Two side plates hold the nose camera of a quadcopter, one against each side of its 19 mm wide case. Taking the camera's pivot as datum, an M2 screw enters the case there and a second one 5.5 mm behind it. By hand, with the screws slackened, the camera is set anywhere from level to 30° up; it must stop at both ends and stay put in flight. The pivot is midway between a 2 mm deck and a 2.5 mm top plate, which posts hold 26 mm apart and which may be cut to locate the side plates. There is room from 25 mm behind the pivot to 10 mm ahead. The camera weighs 8 g. The yearly need is 2,000 plates.

An 8 g camera asks little strength, so I use 2.5 mm phenolic laminate, about half the weight of aluminium, routed flat.

The plate stands on edge between deck and top plate, located by a 12 mm wide tab at each end; overall it is 30 mm high. Its shoulders are 26.08 mm apart, 0.08 mm more than the posts, so tightening the top plate clamps it and no screws or brackets are needed. Small round reliefs beside the tabs let the shoulders seat.

The pivot hole is 2.2 mm. The second screw runs in a curved slot of the same width at 5.5 mm radius. The slot spans 28° between its end centres, and the screw's 0.1 mm of play at each end adds about 1°, which gives the full 30° with the slot ends as stops. All screws clamp by friction. A slotted window behind the camera saves mass. A 1.5 mm cutter enters the reliefs and the curved slot.

CAD program (OpenSCAD, mm):

```openscad
// Camera plate. Its origin is the camera's pivot.

$fn = 96;

PLATE_T = 2.5;  // top plate and camera plates
DECK_T = 2;
BAY_H = 26;  // clear height between deck and top plate
M2_HOLE = 2.2;
CAMERA_TILT = 30;
LOCK_R = 5.5;
// the camera plate, from the pivot
CHEEK_BACK = -20;
CHEEK_FRONT = 8;
CHEEK_NOTCH = 2;
TAB_X = -7;
TAB_L = 12;
RELIEF_D = 1.8;
CHEEK_PINCH = 0.08;  // taller than the standoffs, so that the top plate clamps it
CHEEK_WINDOW_X = -13.5;
CHEEK_WINDOW = [13, 6];

half = (BAY_H + CHEEK_PINCH) / 2;

module outline() {
    offset(r = 1) offset(delta = -1)  // outer corners
        offset(r = -20, $fn = 720) offset(delta = 20)  // notch in the front
            polygon([
                [CHEEK_FRONT - CHEEK_NOTCH, 0],
                [CHEEK_FRONT, half],
                [CHEEK_BACK, half],
                [CHEEK_BACK, -half],
                [CHEEK_FRONT, -half]
            ]);
}

module rounded_rectangle(size, r) {
    offset(r = r) offset(delta = -r) square(size, center = true);
}

// Slot of width w along an arc about the origin, with round ends
module arc_slot(r, start, angle, w) {
    polygon(concat(
        [for (i = [0 : angle]) (r + w / 2) * [cos(start + i), sin(start + i)]],
        [for (i = [angle : -1 : 0]) (r - w / 2) * [cos(start + i), sin(start + i)]]
    ));
    for (a = [start, start + angle])
        rotate(a) translate([r, 0]) circle(d = w);
}

// Slot along y, of overall length size[0] and width size[1]
module slot(size) {
    hull()
        for (s = [-1, 1])
            translate([0, s * (size[0] - size[1]) / 2]) circle(d = size[1]);
}

linear_extrude(height = PLATE_T, center = true)
    difference() {
        union() {
            outline();
            translate([TAB_X, 0])
                rounded_rectangle([TAB_L, BAY_H + 2 * DECK_T], 0.5);
        }
        // reliefs, so that the shoulders seat
        for (sx = [-1, 1], sy = [-1, 1])
            translate([TAB_X + sx * (TAB_L + RELIEF_D) / 2, sy * half])
                circle(d = RELIEF_D);
        circle(d = M2_HOLE);
        arc_slot(LOCK_R, 181, CAMERA_TILT - 2, M2_HOLE);
        translate([CHEEK_WINDOW_X, 0]) slot(CHEEK_WINDOW);
    }
```
